A flail rotor is a welded tube with a disc at each end. This part is the shaft end on its driven side.

- Datum: the disc's inner face, x outward. The disc is 30 mm thick, of weldable steel, with a 41 mm bore.
- The rotor is lifted into a 42 mm wide slot in a plate at x = 40 to 46.
- Bearing: 40 mm bore, inner ring from x = 48 to 97, centre at 67.
- Pulley: 35 mm bore, 10 mm key, hub 38 mm long from x = 98. An M10 screw and washer clamp it. Its belts run at x = 122.
- A guard's inner face is at x = 152.
- Both seats must run true after the rotor is welded.
- Loads: up to 38 N m and 2,880 rpm, 1.2 kN of belt pull, and 2 kN at the bearing if a flail breaks.
- 300 a year.

Seats can only run true after welding if they are finished last. The stub is turned from 41 mm drawn S355 bar, which fits the disc's bore and welds well, and its seats are ground on the finished rotor. The mouth of the M10 thread serves as the centre. On the bare edge of a plain 10 mm hole the rotor wouldn't run true for grinding, so the mouth has a 60° countersink, 14 mm across and 3.5 mm deep.

The bar keeps its full size for the first 40 mm. Then come the 40 mm journal, which passes the 42 mm slot, and the 35 mm pulley seat. Each seat starts with a relief 2 mm wide and 0.4 mm deep for the wheel. The stub ends 1 mm inside the pulley's hub, so the washer clamps the pulley to the shoulder.

A broken flail gives 2,000 × 33 mm on the 39.2 mm relief, or 11 MPa. The belts give 11 MPa at the bearing. The 28 mm keyway leaves 18 mm of straight key, loaded to 40 MPa.

CAD program (build123d, mm):

```python
"""Drive stub. z runs outward from its inner end, 6 mm inboard of the disc's inner face: z = x + 6.
Places in the constants count from the rotor's middle, with the disc's inner face at 362; those with a minus lie on this side too."""

from build123d import *

PLATE = 6
RELIEF_W, RELIEF_DEPTH = 2, 0.4  # where a ground seat meets its shoulder
KEY = {19: (6, 6, 3.5, 2.8), 25: (8, 7, 4, 3.3), 35: (10, 8, 5, 3.3)}  # DIN 6885 by shaft: width, height, depth in shaft, in hub
FIRST_BELT_X = -180
SECOND_BELT_X = -484
HEAD_IN = 402  # inner face of a side plate
HEAD_OUT = HEAD_IN + PLATE
UNIT = {208: (40, 130, 102, 16, 15, 92, 36, 80, 21, 21, 2, 51, 52, 8),  # UCF: bore, side, bolts, holes, flange, hub, hub height,
        206: (30, 108, 83, 12, 14, 78, 31, 62, 18, 19, 2, 40, 40, 6)}  # seat, its middle, its width, inner ring from, to, across, set screw
STUB_BAR = 41
STUB_D = 40
STUB_END_D = 35
STUB_IN = 356
STUB_OUT = 396
MOUTH_D = 14  # 60° countersink at the mouth of the end's thread: the centre for grinding
BASE = (Align.CENTER, Align.CENTER, Align.MIN)
CUT = Mode.SUBTRACT


def outline(plane, points):
    """A polygon; a third number rounds its corner."""
    with BuildSketch(plane) as sketch:
        Polygon(*[p[:2] for p in points], align=None)
        for u, v, r in (p for p in points if len(p) > 2):
            fillet(sketch.vertices().sort_by_distance((u, v, 0))[0], r)
    return sketch.sketch


def rod(start, end, d, mode=Mode.ADD):
    way = Vector(end) - Vector(start)
    with Locations(Plane(origin=start, z_dir=way)):
        Cylinder(d / 2, way.length, align=BASE, mode=mode)


def spun(profile, mode=Mode.ADD):
    """Revolves (r, z) points about z."""
    revolve(outline(Plane.XZ, profile), Axis.Z, mode=mode)


def shaft_keyway(d, middle, length):
    width, _, depth, _ = KEY[d]
    with BuildSketch(Plane.YZ.offset(d / 2 - depth)) as sketch:
        with Locations((0, middle)):
            SlotOverall(length, width, rotation=90)
    extrude(sketch.sketch, amount=depth + 1, mode=CUT)


END_TAP = 24  # depth of the thread in a shaft's end


def stepped(steps):
    """A shaft's profile from (diameter, from, to) steps, chamfered at both ends."""
    points = [(d / 2, z) for d, *ends in steps for z in ends]
    (r0, z0), (r1, z1) = points[0], points[-1]
    return [(0, z0), (r0 - 1, z0), (r0, z0 + 1), *points[1:-1], (r1, z1 - 1), (r1 - 1, z1), (0, z1)]


def end_thread(z, inward, d):
    rod((0, 0, z), (0, 0, z + inward * END_TAP), d, CUT)
    rod((0, 0, z), (0, 0, z + inward * (END_TAP + 5)), d * 0.85, CUT)


COUNTER_X = (FIRST_BELT_X + 11, SECOND_BELT_X - 13)  # ends of the shaft whose belts drive the rotor; the stub ends level with its outer end
JOURNAL_END = HEAD_OUT + UNIT[208][11] + 1  # beyond the bearing's inner ring: the pulley is clamped to this shoulder
STUB_KEY = ((JOURNAL_END - COUNTER_X[1]) / 2 + 1, 28)
STUB_SEATS = [(STUB_D, STUB_OUT - STUB_IN, JOURNAL_END - STUB_IN), (STUB_END_D, JOURNAL_END - STUB_IN, -COUNTER_X[1] - STUB_IN)]  # ground h6: diameter, shoulder, end


def stub_profile(seats):
    ground = [step for d, start, end in seats for step in ((d - 2 * RELIEF_DEPTH, start, start + RELIEF_W), (d, start + RELIEF_W, end))]
    return stepped([(STUB_BAR, 0, seats[0][1]), *ground])


with BuildPart() as stub:
    *profile, (_, end) = stub_profile(STUB_SEATS)
    spun([*profile, (MOUTH_D / 2, end), (0, end - MOUTH_D / 2 * 3 ** 0.5)])  # the thread's hole takes the cone's tip away
    shaft_keyway(STUB_END_D, STUB_KEY[0] - STUB_IN, STUB_KEY[1])
    end_thread(-COUNTER_X[1] - STUB_IN, -1, 10)

result = stub.part
```
